A small indoor robot has a circuit board just inboard of each 150 mm drive wheel, and the wheel throws up water from wet floors. This part screens the board from the wheel. Measured from the axle's centre (y to the rear, z up), it mounts on the flat outer face of the axle's clamp block, which has M3 threads at y ±15, z −23. The 15 mm axle passes through it, and the hub turns 4 mm outboard of that face. The chassis' top lies at z −50. Ahead of y +60 the round housing leaves a free radius of 81.5 mm about y 0, z +3; behind that there is room. In the housing's front, a sensor's horn reaches back to y −73.2 at z −9. A crossbar reaches back to y −61.8 with its underside at z +20, and a gutter spans y 51 to 71 with its underside at z +42. It carries no load but splashes; 300 are needed a year.

Only 4 mm is free beside the turning hub, and screw heads must share it. A flat 1.5 mm sheet of 5052 aluminium leaves 2.5 mm to the hub, doesn't rust, and needs nothing but laser cutting.

The outline nearly fills the housing. Its top and its lower front corner follow a 79 mm radius, 2.5 mm inside the free space; between them the front edge is cut straight at y −69, 4.2 mm behind the sensor's horn. Behind the axle it runs on to y 90, which is 15 mm past the tyre. The lower edge stays 0.25 mm above the chassis. At the front the sheet steps down to 1 mm under the crossbar, 0.8 mm behind it; at the rear it stays 1 mm under the gutter.

A 16 mm hole clears the axle by 0.5 mm all round. Two 3.4 mm holes take the M3 screws. Corners are rounded to 2 mm. The sheet is symmetrical through its thickness, so one cut part serves both sides of the robot.

The model, in CadQuery:

```python
"""Wheel wall. It shuts a wheel off from the board, from the chassis to the top of the housing (ROLLER); it steps round the crossbar (BUMPER) and under the gutter.

The origin lies on the floor under the axle, whose centre is at z = 75; x runs through the sheet, y to the rear.
"""

import cadquery as cq


def pairs(*points):
    """Each point twice, its first coordinate negative and positive: here, ahead of and behind the axle."""
    return [(side * p[0], *p[1:]) for p in points for side in (-1, 1)]


FIT = 0.25
CLEAR = {2: 2.4, 2.5: 2.9, 3: 3.4, 4: 4.5, 5: 5.5, 6: 6.6, 2.2: 2.6, 2.9: 3.4, 3.5: 4}  # clearance holes
TYRE_R = 75
AXLE_Z = TYRE_R
AXLE_D = 15
AXLE_FLAT = 6
CAP_T = 14
WHEEL_WALL_T = 1.5
WHEEL_WALL_R = 79
WHEEL_WALL_Y = (-69, -61, 90)
WHEEL_WALL_HOLES = pairs((15, 52))
ROLLER_R = 86
ROLLER_Z = 78
GUTTER_Y = 61
GUTTER_Z = 117
GUTTER = 20
PLATE_Z = 22
PLATE_T = 3
FLOOR = PLATE_Z + PLATE_T

CAP_Z = AXLE_Z + AXLE_FLAT
BUMPER_Z = CAP_Z + CAP_T

(nose, step, rear), foot, bar, top, notch = WHEEL_WALL_Y, FLOOR + FIT, BUMPER_Z - 1, GUTTER_Z - 1, GUTTER_Y - GUTTER / 2 - 1

outline = (
    cq.Workplane("YZ")
    .polyline([(nose, foot), (rear, foot), (rear, top), (notch, top), (notch, 2 * ROLLER_R), (step, 2 * ROLLER_R), (step, bar), (nose, bar)])
    .close()
    .extrude(WHEEL_WALL_T)
)

result = (
    cq.Workplane("YZ")
    .center(0, ROLLER_Z)
    .circle(WHEEL_WALL_R)
    .extrude(WHEEL_WALL_T)
    .union(cq.Workplane("YZ").rect(rear, top, centered=False).extrude(WHEEL_WALL_T))
    .intersect(outline)
    .edges("|X")
    .fillet(2)
)
result = result.cut(cq.Workplane("YZ").center(0, AXLE_Z).circle((AXLE_D + 1) / 2).extrude(WHEEL_WALL_T))
result = result.cut(cq.Workplane("YZ").pushPoints(WHEEL_WALL_HOLES).circle(CLEAR[3] / 2).extrude(WHEEL_WALL_T))
```
